This part ends a drone's spray bar and feeds one nozzle. Datum is the point where the vertical nozzle axis crosses the bar's axis.

- Bar: tube 20 mm outside, 17 mm inside, starting 9 mm from the datum. A 2.9 mm thread-forming screw enters it from the side at 21 mm.
- Hose: 8 x 5 mm, arriving along the top of the bar.
- Strainer with check valve: 26 mm long, 10.4 mm across, with a flange 13.8 x 1 mm; it goes in from below.
- Cap: quarter turn, hung on two oblong lugs 5 mm wide and 3 mm high, 22 mm over both, centred 2 mm above the sealing face. That face takes a gasket 18 x 12 mm, squeezed with up to 130 N.

Flow is 0.6 L/min at 3 bar, with 4 bar at most, of herbicide or fungicide. Volume: 160,000 a year.

One moulding can be plug, hose barb and nozzle barrel, which leaves no joint between them to leak. PP-GF30 bears the chemicals and is stiff enough for the lugs. The gasket pushes the cap with 130 N, and 4 bar on its 12 mm bore adds 45 N, so each lug carries 88 N. On 13 mm² the shear is about 7 MPa.

The plug is 16.7 mm across, for the 17 mm bar, and is pocketed to keep its walls even, with a boss left for the screw. The barb lies 14.5 mm above the bar's axis, so an 8 mm hose runs 0.5 mm above the tube, though over the barb it swells and just touches.

The barrel is 18 mm across at the foot, which is 16 mm below the bar's axis. Its bore tapers from 12 to 11.4 mm round the strainer, with a 14 mm recess for the flange. Liquid enters above the strainer through a 3 mm passage, at about 1.4 m/s. Slides form both bores.

CAD program (build123d, mm):

```python
"""Nozzle body. A low, round-headed end plug of the bar. y is up, and the bar and the hose leave along +x."""

import math
from build123d import *

DRAFT = 1.5
PILOT_SMALL = 2.3
SKID_D = 20
GEAR_WALL = 1.5
BAR_INSET = 9
BAR_SCREW = 21
BAR_PLUG = 31
BARB_Z = 14.5
BARB_TIP = 22
NOZZLE_FOOT = -16
NOZZLE_D = 18
LUG_D = 3
LUG_WIDTH = 5
LUG_Z = 6
LUG_SPAN = 22
TIP_FLANGE = 2
SEAT_GAP = 2


def tan(degrees):
    return math.tan(math.radians(degrees))


def rect(x0, x1, y0, y1, r):
    return [(x0, y0, r), (x1, y0, r), (x1, y1, r), (x0, y1, r)]


def outline(corners, z=0.0, insets=None, shrink=0.0):
    """The arcs and lines round counter-clockwise corners (x, y, radius), with each side moved in by its inset."""
    insets = insets or [0] * len(corners)
    points, arcs = [Vector(x, y, z) for x, y, _ in corners], []
    for k, point in enumerate(points):
        a, b = (point - points[k - 1]).normalized(), (points[(k + 1) % len(points)] - point).normalized()
        turn, left_a, left_b = a.cross(b).Z, Vector(-a.Y, a.X), Vector(-b.Y, b.X)
        r = max(corners[k][2] - shrink, 0.4) if turn > 0 else -max(corners[k][2] + shrink, 0.4)
        centre = point + (b * (insets[k - 1] + r) - a * (insets[k] + r)) / turn
        arcs.append([centre - way * r for way in (left_a, (left_a + left_b).normalized(), left_b)])
    return [edge for k, arc in enumerate(arcs) for edge in (Edge.make_line(arcs[k - 1][2], arc[0]), Edge.make_three_point_arc(*arc))]


def flank(a, b):
    """The plane, cone or ruled face between two like edges."""
    if a.geom_type == GeomType.LINE:
        return Face(Wire.make_polygon([a @ 0, a @ 1, b @ 1, b @ 0]))
    shift, start, end = b.arc_center - a.arc_center, a @ 0 - a.arc_center, a @ 1 - a.arc_center
    if math.hypot(shift.X, shift.Y) > 1e-6:
        return Face.make_surface_from_curves(a, b)
    return Face.revolve(Edge.make_line(a @ 0, b @ 0), start.get_angle(end), Axis(a.arc_center, start.cross(end)))


def slab(corners, z0, z1, inset=0.0, draft=DRAFT, edge=0.0):
    """An outline raised from z0 to z1, leaning in by the draft (one, or one a side), its far edge rounded."""
    drafts = draft if isinstance(draft, list) else [draft] * len(corners)
    near, leans = [inset / math.cos(math.radians(d)) for d in drafts], [abs(z1 - z0) * tan(d) for d in drafts]
    foot, top = outline(corners, z0, near, inset), outline(corners, z1, [a + b for a, b in zip(near, leans)], inset + min(leans))
    solid = Solid(Shell([Face(Wire(foot)), Face(Wire(top)), *map(flank, foot, top)])).fix()
    return solid.fillet(edge, solid.edges().filter_by_position(Axis.Z, z1 - 0.01, z1 + 0.01)) if edge > 0 else solid


def peg(x, y, z0, z1, d, draft=1.0):
    """A round post or core pin, d across at z0; it narrows toward z1 by the draft, or widens if that is negative."""
    at, length = Plane((x, y, z0), z_dir=(0, 0, z1 - z0)), abs(z1 - z0)
    return Solid.make_cone(d / 2, d / 2 - length * tan(draft), length, at) if draft else Solid.make_cylinder(d / 2, length, at)


def pilot(x, y, z0, z1, d=PILOT_SMALL):
    """The cored hole of a thread-forming screw, which enters at z0."""
    return peg(x, y, z0, z1, d + 0.1, 0.55)


def turned(profile, axis=Axis.Z):
    """A profile of (diameter, place along the axis), revolved."""
    out = Vector(0, 1, 0) if axis == Axis.X else Vector(1, 0, 0)
    return Solid.revolve(Face(Wire.make_polygon([out * (d / 2) + axis.direction * s for d, s in profile])), 360, axis)


def remove(*solids):
    add(list(solids), mode=Mode.SUBTRACT)


def nozzle_cores():
    """The hose's passage and the barrel's bore."""
    return [Pos(0, BARB_Z) * turned([(0, 0), (3, 0), (3.5, BARB_TIP + 1), (0, BARB_TIP + 1)], Axis.X),
            turned([(0, BARB_Z + 2), (7, BARB_Z + 2), (11.4, BARB_Z - 2), (12, NOZZLE_FOOT + 1), (14, NOZZLE_FOOT + 1), (14.1, NOZZLE_FOOT - 1), (0, NOZZLE_FOOT - 1)], Axis.Y)]


def bayonet_lugs(span):
    """Both lugs as one oblong bar along x; z is the nozzle's axis."""
    with BuildPart() as bar:
        with BuildSketch(Plane.YZ):
            SlotOverall(LUG_WIDTH, LUG_D)
        extrude(amount=span, both=True)
        Cylinder(span / 2, 2 * LUG_D, rotation=(0, 0, 90), mode=Mode.INTERSECT)
    return bar.part


plug, top = SKID_D - 2 * GEAR_WALL - 0.3, BARB_Z + 4
boss = peg(BAR_SCREW, 0, 12, 0, 6.2, -1)
pockets = [slab(rect(BAR_INSET + 0.3, BAR_PLUG - 2, *sorted((1.1 * up, 12 * up)), 0.8), 1.2 * side, 12 * side, draft=-1) - boss for up in (1, -1) for side in (1, -1)]
with BuildPart() as body:
    add(turned([(0, NOZZLE_FOOT), (NOZZLE_D - 0.6, NOZZLE_FOOT), (NOZZLE_D, NOZZLE_FOOT + 0.3), (NOZZLE_D, NOZZLE_FOOT + 5), (16.8, NOZZLE_FOOT + 5.6), (16.4, top), (0, top)], Axis.Y))
    fillet(body.edges().filter_by(GeomType.CIRCLE).sort_by(Axis.Y)[-1], 6)
    add(turned([(0, 0), (11, 0), (12, BAR_INSET - 3.5), (SKID_D, BAR_INSET - 1.6), (SKID_D, BAR_INSET), (plug, BAR_INSET), (plug, BAR_PLUG - 0.8), (plug - 1.6, BAR_PLUG), (0, BAR_PLUG)], Axis.X).cut(*pockets))
    add(Pos(0, BARB_Z) * turned([(0, 0), (6, 0), (6, BARB_TIP - 6), (6.8, BARB_TIP - 6), (5.4, BARB_TIP), (0, BARB_TIP)], Axis.X))  # for hose 8 x 5
    add(Pos(0, NOZZLE_FOOT + LUG_Z - TIP_FLANGE - SEAT_GAP) * Rot(X=-90) * bayonet_lugs(LUG_SPAN))
    for core in nozzle_cores():
        remove(core)
    remove(pilot(BAR_SCREW, 0, plug / 2, 0))

result = body.part
```
